- Keeps a robot's cables off the shoulder motor, which turns through 215° beside them.
- Datum: outer face of a fixed metal sleeve, z = 0, on the motor's axis; negative z is inward.
- The sleeve's bore is Ø114 and 36.5 deep, its flange Ø146. M4 threads on a 136 circle are free at 120°, 210° and 300°.
- The motor passes through the bore. Its case turns within Ø83.2. The heads of its flange screws, on a 90 circle, end at z = −63.
- Cables up to 6 thick run inward between guard and sleeve, side by side, from about 35° to 90°. They slide and wind on the guard at each stroke.
- A fixed cover lies 35 outside the datum face.
- Quantity: 400 a year.

Cables rub on this part at every stroke, so it is a smooth drum in PA6, which slides well and wears slowly. It stands still with the sleeve while the motor turns inside it.

The drum's wall is 2 mm. The bore is 86 mm at the inner end, 1.4 mm clear of the turning motor. The outside grows from 90 to 92.4 mm, about 1° a side, which is the mould's draft. This leaves at least 10.8 mm to the sleeve for cables 6 mm thick. The drum reaches 61 mm inward and stops 2 mm short of the motor's screw heads. Its inner edge is rounded where the cables leave it.

Three tabs, 4 mm thick, hold it at 120°, 210° and 300°. The other half of the circle stays open, and there the cables turn into the gap. The drum's outer edge, at z = 4, is rounded to 1 mm between the tabs, since a square edge can chafe cables that are pulled against it. The mould parts where this round begins, so the seam there is scraped smooth. Pins in the mould form the screw holes.

The part in CadQuery (millimetres):

```python
"""J2 cable guard. A smooth drum round the J2 motor, on which the harness winds. Its tabs lie on the shoulder sleeve on z = 0."""

import math
import cadquery as cq

DRAFT = math.tan(math.radians(1.5))
CLEAR = {3: 3.4, 4: 4.5, 5: 5.5, 6: 6.6, 10: 11}

SHOULDER_PCD = 136
GUARD_BORE, GUARD_OD, GUARD_WIDE = 86, 90, 61  # stands still between the J2 motor and the harness
GUARD_TAPER, GUARD_TABS, GUARD_TAB = 2.4, (120, 210, 300), (12, 4)  # its tabs: wide, thick

wide, thick = GUARD_TAB


def drum(d):
    """A cone over the full height of the guard, d across at its low end."""
    return cq.Workplane(obj=cq.Solid.makeCone(
        d / 2, (d + GUARD_TAPER) / 2, GUARD_WIDE + thick, cq.Vector(0, 0, -GUARD_WIDE)))


def rim(z, inset=0.0):
    """The outline of a tab, which runs round its two ends like a belt."""
    xa, ra = GUARD_BORE / 2, wide - inset
    xb, rb = SHOULDER_PCD / 2 - 1, wide / 2 - inset
    turn = math.acos((ra - rb) / (xb - xa))
    c, s = math.cos(turn), math.sin(turn)
    return (
        cq.Workplane("XY", origin=(0, 0, z))
        .moveTo(xa + ra * c, -ra * s)
        .lineTo(xb + rb * c, -rb * s)
        .threePointArc((xb + rb, 0), (xb + rb * c, rb * s))
        .lineTo(xa + ra * c, ra * s)
        .threePointArc((xa - ra, 0), (xa + ra * c, -ra * s))
        .close()
        .val()
    )


# a tab narrows from its top to z = 0
tab = cq.Workplane(obj=cq.Solid.makeLoft([rim(0, DRAFT * thick), rim(thick)], True))
tab = tab.cut(cq.Workplane("XY").center(SHOULDER_PCD / 2, 0).circle(CLEAR[4] / 2).extrude(thick))

guard = drum(GUARD_OD).edges("%CIRCLE").fillet(1)  # both ends, over which the cables turn
for angle in GUARD_TABS:
    guard = guard.union(tab.rotate((0, 0, 0), (0, 0, 1), angle))

result = guard.cut(drum(GUARD_BORE))
```
